A hoist's safety brake: a spring swings this lever up against a drum, and a solenoid pushes it off. Sizes in mm from the pivot, x along the lever, z up.

- Pivot: a pin of 10 diameter, with 20 of length for the lever; bronze bushes 12 outside.
- Drum: 96 diameter, centre at x 29, z 66. The bonded lining is 4 thick, 20 wide, and covers 42° at the drum's underside.
- Spring: 13 inside diameter, pushes up with 253 N at x 100, z −10, and must be centred there.
- Solenoid: pushes down with 250 N at x 126. Its tip rests at z 10. The play between them must be adjustable.
- Wear sensor: looks down at x 80 from z 8.5 and sees metal within 4. It must not see the lever while the lining is new.
- Solenoid body above z 16 from x 98 on.
- 1,000 a year.

The lining must bear over its whole length from the first day, so the lever needs a true hollow for it: a radius of 52, the drum's 48 plus the lining's 4. I mill the lever from 20 mm 6061 plate, which is also the lining's width.

Round the hollow the lever rises to about z 20, and 24 mm of metal remain under the lining. Beyond x 58 it is a plain bar from z −10 to 4. The top at 4 stays 4.5 mm from the sensor, just out of its sight, and well below the solenoid. The bar is weakest where it leaves the shoe: 253 N x 42 mm on a section of 20 x 14 gives 16 MPa.

The pivot's bore is 12, for the bushes. At x 100 an M6 thread takes a screw whose head centres the spring, and at x 126 an M4 thread takes the adjusting screw that meets the solenoid.

The model, in FreeCAD:

```python
"""Brake arm. Its shoe is hollowed to the drum, so that the whole lining bears from new.

The origin is the middle of the pivot's bore, x runs along the lever, and y is up: the brief's z.
"""

import FreeCAD as App
import Part
from FreeCAD import Vector

REEL_Z = 450
MODULE = 1.5
PINION_TEETH = 20
OUTPUT_TEETH = 60
PINION_X = MODULE * (PINION_TEETH + OUTPUT_TEETH) / 2
DRUM_D = 96
BRAKE_PIVOT = (31, 384)
ARM_T = 20
ARM_UNDER = 10
ARM_OVER = 4
LINING_T = 4
SPRING_X = 131
SOLENOID_X = 157


def pad(corners, start, end):
    """Extrudes a closed outline from start to end along z. A corner is (x, y) or (x, y, radius)."""
    points = [Vector(c[0], c[1], start) for c in corners]
    solid = Part.Face(Part.makePolygon(points + points[:1])).extrude(Vector(0, 0, end - start))
    for x, y, radius in (c for c in corners if len(c) > 2):
        middle = Vector(x, y, (start + end) / 2)
        edges = [e for e in solid.Edges if e.CenterOfMass.distanceToPoint(middle) < 0.001]
        solid = solid.makeFillet(radius, edges)
    return solid


x, z = BRAKE_PIVOT
end = SOLENOID_X - x + 8
arm = pad([(-11, -ARM_UNDER, 6), (end, -ARM_UNDER, 3), (end, ARM_OVER, 3), (58, ARM_OVER, 4), (52, 22), (10, 22), (-11, 10, 6)], -ARM_T / 2, ARM_T / 2)

holes = [
    Part.makeCylinder(DRUM_D / 2 + LINING_T, 2 * ARM_T, Vector(PINION_X - x, REEL_Z - z, -ARM_T)),
    Part.makeCylinder(12 / 2, 2 * ARM_T, Vector(0, 0, -ARM_T)),
    Part.makeCylinder(6 / 2, ARM_UNDER + ARM_OVER, Vector(SPRING_X - x, -ARM_UNDER, 0), Vector(0, 1, 0)),
    Part.makeCylinder(4 / 2, ARM_UNDER + ARM_OVER, Vector(SOLENOID_X - x, -ARM_UNDER, 0), Vector(0, 1, 0)),
]
for hole in holes:
    arm = arm.cut(hole)

result = arm.removeSplitter()
Part.show(result)
```
